Installers lift this cover off by hand whenever they splice, and it must stay on the top fibre cassette by itself while the central nut is off. Measured from the centre of the cassette's top face, the cassette is 155 x 92 mm, narrowing between x 49 and 55 to ends 81 mm wide, with 2.4 mm pegs 1.2 mm high at x ±72.5, y ±6.5; at each end a way down, 6.5 mm wide and open from x 70.8 to 73, passes a rib with its inner face at x 73 and its lower edge 5.7 mm down, and the space ends 8 mm down. A nut with a 20 mm head and an 8 mm shank clamps the cover at the centre, the service range is -40 to 80 °C, and 4,000 a year are needed.

It is a flat plate, 1.5 mm thick, moulded in PC-ABS to the cassette's outline. The centre hole is 8.5 mm for the nut's shank, and four 3 mm holes drop over the pegs and stop it turning. The two 4 mm holes at x ±21 and the eight 2.6 mm hinge holes stay empty in this product: the cassettes' guide studs end 4 mm below the cover, and no hinge is fitted.

Two clasps hold it while the nut is off. Each is 5.5 mm wide, 0.95 mm thick and 7.4 mm long, which stays inside the 8 mm available. Its barb reaches 0.35 mm behind the rib. Bent by that much at 6.2 mm from the root, the clasp strains 1.5 x 0.95 x 0.35 / 6.2² = 1.3%, which PC-ABS stands repeatedly. The barb slopes on both sides, so the cover presses on and pulls off without a release; I estimate about 4 N per clasp, to be tested.

The barb's upper side would be an undercut. A window 2.5 mm long beside each clasp lets the mould's steel reach through and form it, so no slide is needed.

The part in CadQuery (millimetres):

```python
"""Cover."""

from math import radians, tan
import cadquery as cq

CASSETTE_L = 155
CASSETTE_W = 92
END_W, STEP_X = 81, (49, 55)
COVER_T = 1.5
PEG_AT = (72.5, 6.5)
PEG_D = 2.4
CLASP_X, CLASP_W, CLASP_WINDOW = 72.8, 5.5, 2.5  # the cover's two clasps hang beside its windows
CLASP_T, CLASP_L, CLASP_BARB, CLASP_RAMP = 0.95, 7.4, 0.55, 35
CATCH_X = CLASP_X + 0.2
CATCH_DEPTH = 5.7
GUIDE_X, HINGE_Y = 21, 39
WALL_HOLES, WALL_HOLE_D = (5, 15, 30, 40), 2.6
BOSS_BORE = 8.5
DRAFT, FINE_DRAFT, SHUT_OFF = 1, 0.5, 3
SIGNS = (1, -1)
QUARTERS = [(a, b) for a in SIGNS for b in SIGNS]


def slope(height, degrees):
    return height * tan(radians(degrees))


def mirrored(corners):
    """A whole outline from its right half."""
    return corners + [(-x, y) for x, y in reversed(corners)]


CASSETTE_EDGE = mirrored([(STEP_X[0], -CASSETTE_W / 2), (STEP_X[1], -END_W / 2), (CASSETTE_L / 2, -END_W / 2),
                          (CASSETTE_L / 2, END_W / 2), (STEP_X[1], END_W / 2), (STEP_X[0], CASSETTE_W / 2)])
LEAN, RIDGE = slope(CATCH_DEPTH, FINE_DRAFT), -CATCH_DEPTH - (CLASP_X + CLASP_BARB - CATCH_X) / slope(1, CLASP_RAMP)
CLASP = [(CLASP_X, 0), (CLASP_X + LEAN, 0.2 - CATCH_DEPTH), (CLASP_X + CLASP_BARB, RIDGE), (CLASP_X - 0.05, -CLASP_L),
         (CLASP_X - CLASP_T + 2 * LEAN, -CLASP_L), (CLASP_X - CLASP_T, 0)]


def at_clasps(section):
    """A section (x, z) at both ends of the cover, as wide as a clasp and tapering downward."""
    foot = CLASP_W - 2 * slope(CLASP_L + COVER_T, SHUT_OFF)
    width = (
        cq.Workplane("YZ")
        .polyline([(-foot / 2, -CLASP_L), (foot / 2, -CLASP_L), (CLASP_W / 2, COVER_T), (-CLASP_W / 2, COVER_T)])
        .close()
        .extrude(CASSETTE_L)
    )
    return (
        cq.Workplane("XZ")
        .polyline(section)
        .close()
        .extrude(CLASP_W, both=True)
        .intersect(width)
        .mirror("YZ", union=True)
    )


def cover_windows():
    """The steel that reaches through the cover and forms the upper side of each barb."""
    far = CLASP_X + CLASP_WINDOW
    return at_clasps([(CLASP_X - slope(COVER_T, FINE_DRAFT), COVER_T), *CLASP[:3], (far - 0.5, RIDGE), (far, COVER_T)])


cover = cq.Workplane("XY").polyline(CASSETTE_EDGE).close().extrude(COVER_T, taper=DRAFT)

holes = (
    cq.Workplane("XY")
    .circle(BOSS_BORE / 2)
    .extrude(COVER_T)
    .pushPoints([(a * GUIDE_X, 0) for a in SIGNS])
    .circle(2)
    .extrude(COVER_T)
    .pushPoints([(a * x, b * HINGE_Y) for x in WALL_HOLES[2:] for a, b in QUARTERS])  # hinge holes
    .circle(WALL_HOLE_D / 2)
    .extrude(COVER_T)
    .pushPoints([(a * PEG_AT[0], b * PEG_AT[1]) for a, b in QUARTERS])
    .circle(PEG_D / 2 + 0.3)
    .extrude(COVER_T)
)

result = cover.cut(holes).cut(cover_windows()).union(at_clasps(CLASP))
```
